This piece closes the back of the pilot's camera on a racing quadcopter and keeps the camera module in its housing; distances run backward from the housing's flat rear seat, on the lens axis. The module's flange, 15 mm high and 16.4 mm wide, lies just inside the seat, and behind it come a 14 mm square body to 6.7 mm, a 13.6 mm square board to 8.7 mm and a socket 2.9 mm high and 5 mm wide to 12.9 mm, where a lead plugs in. Screws of 1.4 mm enter the seat 9.9 mm above and below the axis, the housing's cheeks stand 20 mm apart, and the arms that carry the camera lie inside them, 17 mm apart, with round ends of 2.6 mm radius centred 4.2 mm back, where the tip of an M2 pivot screw stands 0.2 mm in from each arm; it works outdoors in grass and dust, 4,000 a year.

Almost every size here is a squeeze between the module and the two carrying arms, so the cover is a thin ABS moulding, a cup with a flange.

The cup is 16.4 mm wide outside, which leaves 0.3 mm to each arm and, with the draft, about 0.15 mm to each pivot screw's tip. That is too little: these screws are 3 mm long, give or take 0.2 mm, and a long one presses on the cup. The cup must be 16 mm wide outside, with side walls of 0.8 mm, which leaves about 0.35 mm to each tip. As drawn, its walls are about 1 mm thick, so the opening is 14.4 mm square. That passes the 14 mm body but overlaps the module's flange on all sides, and so keeps the module in its pocket.

The flange measures 23.6 × 19.4 mm, to reach both screws and still fit between the cheeks. It is 1.2 mm thick because the arms' round ends begin 1.6 mm behind the seat.

The cup is 11.7 mm deep overall. The socket stands 1.2 mm out through a 4 × 6 mm opening, so the lead can be plugged in with the cover on. The cup has 1° of draft inside and out. The opening round the socket is not sealed, so fine dust can enter.

The model, in build123d:

```python
"""Camera cover. The origin lies on the lens axis at the camera's pivot, 4.2 mm behind the housing's seat; z points forward to the lens, x up."""

from build123d import *

DRAFT = 1
CASE_BACK = 4.2
COVER_T, FLANGE_T, COVER_FLANGE, COVER_CUP, COVER_BACK = 1, 1.2, (23.6, 19.4, 7), (16.4, 16.4, 2), -7.5
COVER_SCREW_X = 9.9
COVER_SCREW_D = 1.4
LEAD_HOLE = (4, 6)
DOWN = (Align.CENTER, Align.CENTER, Align.MAX)


def cover_hollow():
    high, wide, corner = COVER_CUP
    with BuildPart() as hollow:
        with BuildSketch(Plane.XY.offset(CASE_BACK)):
            RectangleRounded(high - 2 * COVER_T, wide - 2 * COVER_T, corner - 1)
        extrude(amount=COVER_BACK + COVER_T - CASE_BACK, taper=DRAFT)
        fillet(hollow.edges().group_by(Axis.Z)[0], COVER_T / 3)
    return hollow.part


with BuildPart() as cover:
    with BuildSketch(Plane.XY.offset(CASE_BACK)):
        RectangleRounded(*COVER_FLANGE)
    extrude(amount=-FLANGE_T, taper=DRAFT)
    with BuildSketch(Plane.XY.offset(CASE_BACK - FLANGE_T)):
        RectangleRounded(*COVER_CUP)
    extrude(amount=COVER_BACK + FLANGE_T - CASE_BACK, taper=DRAFT)
    fillet(cover.faces().filter_by(Plane.XY).sort_by(Axis.Z)[1].inner_wires()[0].edges(), COVER_T / 4)
    add(cover_hollow(), mode=Mode.SUBTRACT)
    with BuildSketch(Plane.XY.offset(COVER_BACK)):
        RectangleRounded(*LEAD_HOLE, 1)
    extrude(amount=COVER_T, taper=3, mode=Mode.SUBTRACT)
    with Locations((COVER_SCREW_X, 0, CASE_BACK), (-COVER_SCREW_X, 0, CASE_BACK)):
        Cylinder(COVER_SCREW_D / 2 + 0.1, FLANGE_T, align=DOWN, mode=Mode.SUBTRACT)

result = cover.part
```
